- Underside of a 15 g indoor quadcopter: holds four motors, encloses the battery, lands the craft.
- Datum: board centre, underside z = 0, z up; mm.
- Board: 0.8 thick, 8.5 rings round the motor axes (±18, ±18), each with a lit nose 2.7 wide reaching 4.8 outward. Edge notch to x = -10.75, y -1.5 to 4.1. It must not go in turned.
- Motors: 6.0 diameter, z -7.1 to 4.9, each pulling up 0.06 N. Two 0.5 leads climb from the rear on the inward side.
- Battery: 19.5 x 15, z -6.6 to -0.1; foam beneath needs 1.5 height.
- Screws from below at (±11.5, ±11.5): 1.2 thread, 4 long, 2.3 head, seat at z -0.8.
- Upper shell: matching four-armed edge on the board's top, z 0.8, 11.7 out at mid-sides; the screws' bosses are in it.
- Show each motor's hand: anticlockwise at (-18, -18) and (18, 18), others clockwise.
- 200,000 a year.

Thin walls, four motor seats and 200,000 a year point to injection-moulded ABS, in a two-plate tool parted at the seam.

Each motor stands on a ledge in a pod. Six crush ribs with 5.9 mm crests grip the 6.0 mm can; the 6.06 mm bore stays clear, leaving a wall of 0.9 mm. Below the ledge, 1.5 mm is free for the leads, which climb an open slot 2.0 mm wide at its sill. The slot's faces lean 3 degrees, so the core can shut off there without rubbing.

The battery bay is closed and 20.7 x 16.1 mm inside at its floor, at least 0.5 mm clear all round. Its floor at z -8.1 gives the foam its 1.5 mm.

Two tabs, 3.0 mm apart, straddle each board nose with a light window between them. A 2 mm key in the edge notch stops the board going in turned. Feet 3.7 mm high keep the bay off the floor. One pip under a pod means anticlockwise, two clockwise.

CAD program (FreeCAD, mm):

```python
"""Lower shell."""

import FreeCAD as App
import Part
from FreeCAD import Vector
import math

MOTOR_PITCH = 36
ARM = MOTOR_PITCH / math.sqrt(2)
BOARD_Z = 13.2
WALL = 0.9
DRAFT = 1
SHUT_OFF = 3  # the lean of faces on which a mould's steel shuts on steel
ROOT_R = 0.3
PLAY = 0.15  # between pieces that must not bind
WAIST = 11.7
HULL = (
    (0, WAIST, 29, 13, 7),
    (1.2, 11.6, 27.5, 12, 5.5),
    (2.2, 11.4, 24.5, 10, 3.8),
    (3.1, 11.1, 20.5, 7.9, 2.6),
    (4, 10.6, 17, 6.4, 2.2),
    (5, 9.8, 13.8, 5.3, 2),
    (6, 8.4, 10.5, 4.1, 1.7),
    (7, 5.8, 6.3, 2.3, 1.2),
    (7.45, 3, 3.1, 0.9, 0.7),
    (7.6, 0.8, 0.8, 0.2, 0.2),
)
ROOM = (  # one wall inside the hull
    (-0.3, 10.8, 28, 12.9, 5.4),
    (0.6, 10.8, 26.8, 12.2, 4.5),
    (1.4, 10.65, 23.9, 10.5, 3.4),
    (2.2, 10.45, 20.4, 8.2, 2.4),
    (3.1, 10.1, 16.9, 6.5, 1.9),
    (4.1, 9.4, 13.6, 5.5, 1.9),
    (5.1, 8.1, 10.3, 3.9, 1.6),
    (6.05, 5.6, 6.1, 2.1, 1.3),
    (6.45, 2.9, 3, 0.9, 0.7),
    (6.6, 0.8, 0.8, 0.2, 0.2),
)
ARM_BLEND = 1.5
MOTOR_Z = 18.1
MOTOR_L = 12
SCREW_PITCH = 23
SCREW_SEAT = 0.8  # below the board, so that two diameters of the screw stand in its boss
POST_D, CLEAR_D, WELL_D = 3.3, 1.4, 2.4
POD_H, POD_EDGE = 9.5, 1.3
POD_D, POD_END_D = 8, 7.8  # about 7.2 would leave a wall too thin to fill round the can
FLARE_H = 2.2
FOOT_D, FOOT_END_D, FOOT_EDGE = 2.6, 2.1, 0.3
FOOT_CORE_D = 1
SEAT_D, LEDGE_D, LEAD_IN = 6.06, 5.6, 0.3  # the seat's size at the ledge, clear of the can
GRIP_D, SEAT_RIBS = 5.9, 6  # only these crush ribs grip the 6 mm can
SLOT_W, SLOT_U, SLOT_DEPTH = 2, -5.2, 8.3  # the motor's leads climb in this open slot of the pod's inner wall, so the can never pinches them
BEAD_D, BEAD_U, BEAD_V = 1.6, -3.1, 1.7  # stiffens each lip of the slot
TAB_W, TAB_T, TAB_H = 1.2, 0.9, 0.5
LED_WINDOW_W, LED_WINDOW_H = 3, 1
BAY_L, BAY_DEPTH, BAY_CORNER, BAY_EDGE = 22.6, 9, 1.8, 1
BAY_W, BAY_WALL = 18, 0.95  # the bay is closed all round and shields the pouch
KEY_W = 2  # lets the board in one way only
FIT = 0.1
PIPS = {1: 1, -1: 2}
PIP_D = 0.5
PIP_H = 0.15
PIP_PITCH = 0.9
POD_PIP_U = -2.05
RING_D = 8.5  # wide enough to rout and to carry the LED's tracks
RING_HOLE = 6.2
ROTORS = {
    "near left": (225, -39, 1, "Red propeller CCW"),
    "near right": (315, 42, -1, "White propeller CW"),
    "far right": (45, -46, 1, "White propeller CCW"),
    "far left": (135, 38, -1, "Red propeller CW"),
}
UP = Vector(0, 0, 1)
FAR = 40  # reaches past any piece


def slope(degrees):
    return math.tan(math.radians(degrees))


def polar(radius, degrees):
    return Vector(radius * math.cos(math.radians(degrees)), radius * math.sin(math.radians(degrees)), 0)


def on_arm(angle, z=0, u=0, v=0):
    return App.Placement(Vector(), App.Rotation(UP, angle)) * App.Placement(Vector(ARM + u, v, z), App.Rotation())


def arms(shape):
    """Copies on the four motor axes, each with its x pointing outward."""
    return [shape.transformed(on_arm(angle).toMatrix()) for angle in (45, 135, 225, 315)]


def screws(shape):
    """Copies on the four screw axes."""
    half = SCREW_PITCH / 2
    return [shape.translated(Vector(x, y, 0)) for x in (-half, half) for y in (-half, half)]


def edges_at(shape, z):
    """The edges that lie at one level."""
    return [e for e in shape.Edges if all(abs(v.Z - z) < FIT for v in e.Vertexes)]


def profile(*points):
    """A face in the XZ plane from (x, z) points."""
    corners = [Vector(x, 0, z) for x, z in points]
    return Part.Face(Part.makePolygon(corners + corners[:1]))


def rounded_rectangle(x0, x1, width, corner, z):
    """A wire with round corners, from x0 to x1 and centred in y."""
    y = width / 2 - corner
    centres = ((x1 - corner, y), (x0 + corner, y), (x0 + corner, -y), (x1 - corner, -y))
    arcs = [Part.makeCircle(corner, Vector(cx, cy, z), UP, 90 * k, 90 * k + 90) for k, (cx, cy) in enumerate(centres)]
    edges = []
    for arc, following in zip(arcs, arcs[1:] + arcs[:1]):
        edges += [arc, Part.makeLine(arc.Vertexes[-1].Point, following.Vertexes[0].Point)]
    return Part.Wire(edges)


def contour(z, waist, reach, flank, tip):
    """The four-armed outline at one level: a curve from the waist to an arm's tip, mirrored and repeated."""
    along, across = polar(1, 45), polar(1, 135)
    level = Vector(0, 0, z)
    eighth = [Vector(0, waist, z), Vector(flank, waist, z), along * reach + across * tip + level, along * reach + level]
    mirrored = [Vector(p.y, p.x, p.z) for p in reversed(eighth)]
    edges = []
    for k in range(4):
        turn = App.Rotation(UP, -90 * k)
        for poles in (eighth, mirrored):
            curve = Part.BezierCurve()
            curve.setPoles([turn.multVec(p) for p in poles])
            edges.append(curve.toShape())
    return Part.Wire(edges)


def hull(levels):
    """The loft through the levels, below the seam, with its arms ending at the motor axes."""
    body = Part.makeLoft([contour(-z, *sizes) for z, *sizes in levels], True, False, False, 8)
    return body.common(Part.makeBox(2 * ARM, 2 * ARM, FAR, Vector(-ARM, -ARM, -FAR / 2)).rotated(Vector(), UP, 45))


def turned(*outline):
    """A solid of revolution about z from (diameter, z) points, closed along the axis."""
    face = profile((0, outline[0][1]), *((d / 2, z) for d, z in outline), (0, outline[-1][1]))
    return face.revolve(Vector(), UP, 360)


def pin(d, z0, z1, draft=DRAFT):
    """A boss or core pin, d across at z0, that narrows toward z1."""
    return turned((d, z0), (d - 2 * abs(z1 - z0) * slope(draft), z1))


def block(length, width, corner, z0, z1, edge, draft=DRAFT):
    """A block with round corners, of that size at z0, that widens toward z1; the edge at z0 is rounded."""
    grow = (z1 - z0) * slope(draft)
    low = rounded_rectangle(-length / 2, length / 2, width, corner, z0)
    high = rounded_rectangle(-length / 2 - grow, length / 2 + grow, width + 2 * grow, corner + grow, z1)
    body = Part.makeLoft([low, high], True, True)
    return body.makeFillet(edge, edges_at(body, z0))


def crush_ribs(crest_d, count, z0, z1):
    """V-ribs along a bore, at full height from z0 and running out into its wall at z1."""
    size = LEAD_IN
    side = size * math.sqrt(2)
    rib = profile((-size, z0), (0, z0), (0, z1), (-size, z1 - 3 * size))
    rib = rib.translated(Vector(0, -size, 0)).extrude(Vector(0, 2 * size, 0))
    rib = rib.common(Part.makeBox(side, side, z1 - z0, Vector(-side / 2, -side / 2, z0)).rotated(Vector(), UP, 45))
    rib = rib.translated(Vector(crest_d / 2 + size, 0, 0))
    return [rib.rotated(Vector(), UP, (180 + 360 * k) / count) for k in range(count)]


def pip():
    """It stands out below z = 0."""
    return turned((PIP_D - 2 * PIP_H, -PIP_H), (PIP_D + PIP_H, PIP_H / 2))


def lower_skin():
    """Belly, battery bay, pods and feet as one solid."""
    pod = Part.makeCone(POD_END_D / 2, POD_D / 2, POD_H, Vector(0, 0, -POD_H))
    skin = hull(HULL).fuse(arms(pod)).removeSplitter()

    # where the arms run into the pods
    def on_pod(vertex):
        radius = math.hypot(abs(vertex.X) - MOTOR_PITCH / 2, abs(vertex.Y) - MOTOR_PITCH / 2)
        return abs(radius - POD_D / 2) < FIT

    blend = [e for e in skin.Edges if FIT - POD_H < e.BoundBox.ZMin < -FIT and all(on_pod(v) for v in e.Vertexes)]
    skin = skin.makeFillet(ARM_BLEND, blend)
    skin = skin.makeFillet(POD_EDGE, edges_at(skin, -POD_H))
    skin = skin.fuse(block(BAY_L, BAY_W, BAY_CORNER, -BAY_DEPTH, 0, BAY_EDGE)).removeSplitter()

    foot = turned((FOOT_END_D, -BOARD_Z), (FOOT_D, -POD_H))
    bead = pin(BEAD_D, 0, POD_EDGE - POD_H)
    beads = [bead.translated(Vector(BEAD_U, v, 0)) for v in (BEAD_V, -BEAD_V)]
    for piece in (pod_flare(), foot, *beads):
        skin = skin.fuse(arms(piece)).removeSplitter()
    skin = skin.makeFillet(FOOT_EDGE, edges_at(skin, -BOARD_Z))
    roots = [e for e in edges_at(skin, -POD_H) if e.Length < math.pi * (FOOT_D + FIT)]
    skin = skin.makeFillet(ROOT_R, roots)

    pips = []
    for angle, _, sense, _ in ROTORS.values():
        for k in range(PIPS[sense]):
            v = (k - (PIPS[sense] - 1) / 2) * PIP_PITCH
            pips.append(pip().transformed(on_arm(angle, -POD_H, POD_PIP_U, v).toMatrix()))
    return skin.fuse(pips).removeSplitter()


def pod_flare():
    """The pod widens to the board's ring."""
    low, high = Vector(POD_END_D / 2, 0, -FLARE_H), Vector(RING_D / 2, 0, 0)
    lip = Vector(RING_D / 2 - FIT / 2, 0, -LEAD_IN)
    radius, chord = 2 * FLARE_H, lip - low
    sagitta = radius - math.sqrt(radius**2 - (chord.Length / 2) ** 2)
    middle = (low + lip) * 0.5 + Vector(-chord.z, 0, chord.x) * (sagitta / chord.Length)
    lines = Part.makePolygon([low, Vector(0, 0, -FLARE_H), Vector(0, 0, 0), high, lip])
    arc = Part.Arc(lip, middle, low).toShape()
    return Part.Face(Part.Wire(lines.Edges + [arc])).revolve(Vector(), UP, 360)


def lead_slot():
    """From the seam down to a sill over the pod's floor; its faces lean, for the steel to shut on."""
    lean = SLOT_DEPTH * slope(SHUT_OFF)
    low = rounded_rectangle(SLOT_U, 0, SLOT_W, ROOT_R, -SLOT_DEPTH)
    high = rounded_rectangle(SLOT_U - lean, 0, SLOT_W + 2 * lean, ROOT_R, 0)
    return Part.makeLoft([low, high], True, True)


def pod_tabs():
    """Two tabs flank the board's LED nose and run down into the flare."""
    inner, outer, lean = RING_D / 2 + PLAY, RING_D / 2 + PLAY + TAB_T, TAB_H * slope(2 * DRAFT)
    ring = profile(
        (POD_END_D / 2 - FIT, -FLARE_H - FIT),
        (outer - lean, -LEAD_IN),
        (outer, 0),
        (outer - lean, TAB_H),
        (inner + lean, TAB_H),
        (inner, 0),
        (POD_END_D / 2 - FIT, 0),
    ).revolve(Vector(), UP, 360)
    width = LED_WINDOW_W + 2 * TAB_W
    tabs = ring.common(Part.makeBox(RING_D, width, FAR, Vector(0, -width / 2, -FAR / 2)))
    return tabs.cut(Part.makeBox(RING_D, LED_WINDOW_W, FAR, Vector(0, -LED_WINDOW_W / 2, -FAR / 2)))


def pod_bore():
    """Lead-in, ribbed motor seat, the ledge that the can stands on, the room for the leads and the hollow of the foot."""
    ledge, floor = MOTOR_Z - MOTOR_L - BOARD_Z, WALL - POD_H
    bore = turned(
        (RING_HOLE + 2 * (LEAD_IN - FIT / 2), 0),
        (SEAT_D - 2 * ledge * slope(DRAFT / 2), -LEAD_IN),
        (SEAT_D, ledge),
        (LEDGE_D, ledge),
        (LEDGE_D - FIT / 2, floor),
        (FOOT_CORE_D + 2 * FIT, floor),
        (FOOT_CORE_D, -POD_H - FOOT_D / 2),
    )
    bore = bore.cut(crush_ribs(GRIP_D, SEAT_RIBS, ledge, -FLARE_H))
    return bore.fuse(lead_slot()).removeSplitter()


def led_window():
    """It ends between the tabs, in a face that leans for the steel to shut on."""
    inner, outer, lean = RING_D / 4, RING_D / 2 + PLAY, LED_WINDOW_H * slope(SHUT_OFF)
    face = profile((inner, -LED_WINDOW_H), (outer, -LED_WINDOW_H), (outer + lean, 0), (inner, 0))
    return face.translated(Vector(0, -LED_WINDOW_W / 2, 0)).extrude(Vector(0, LED_WINDOW_W, 0))


def lower_room():
    """What the core forms: the hollow round the screw posts, the battery bay and the pods' bores."""
    post = turned((POST_D, 0), (WELL_D + 2 * WALL - FIT, -SCREW_SEAT / 2), (WELL_D + 2 * WALL + FIT, -BAY_DEPTH))
    room = hull(ROOM).cut(screws(post))
    room = room.fuse(screws(pin(CLEAR_D + FIT, 0, -SCREW_SEAT))).removeSplitter()
    bay = block(BAY_L - 2 * BAY_WALL, BAY_W - 2 * BAY_WALL, BAY_CORNER - BAY_WALL, WALL - BAY_DEPTH, 0, ROOT_R)
    room = room.fuse(bay).removeSplitter()
    return room.fuse(arms(pod_bore())).removeSplitter()


def screw_wells():
    return screws(pin(WELL_D, -SCREW_SEAT, -BAY_DEPTH, -DRAFT))


def board_key():
    return Part.makeBox(WALL - FIT, KEY_W, TAB_H, Vector(-WAIST, -KEY_W / 2, 0))


shell = lower_skin()
shell = shell.fuse(arms(pod_tabs())).removeSplitter()
shell = shell.cut(arms(led_window())).removeSplitter()
shell = shell.cut(lower_room())
shell = shell.cut(screw_wells())
shell = shell.fuse(board_key()).removeSplitter()

result = shell
Part.show(result)
```
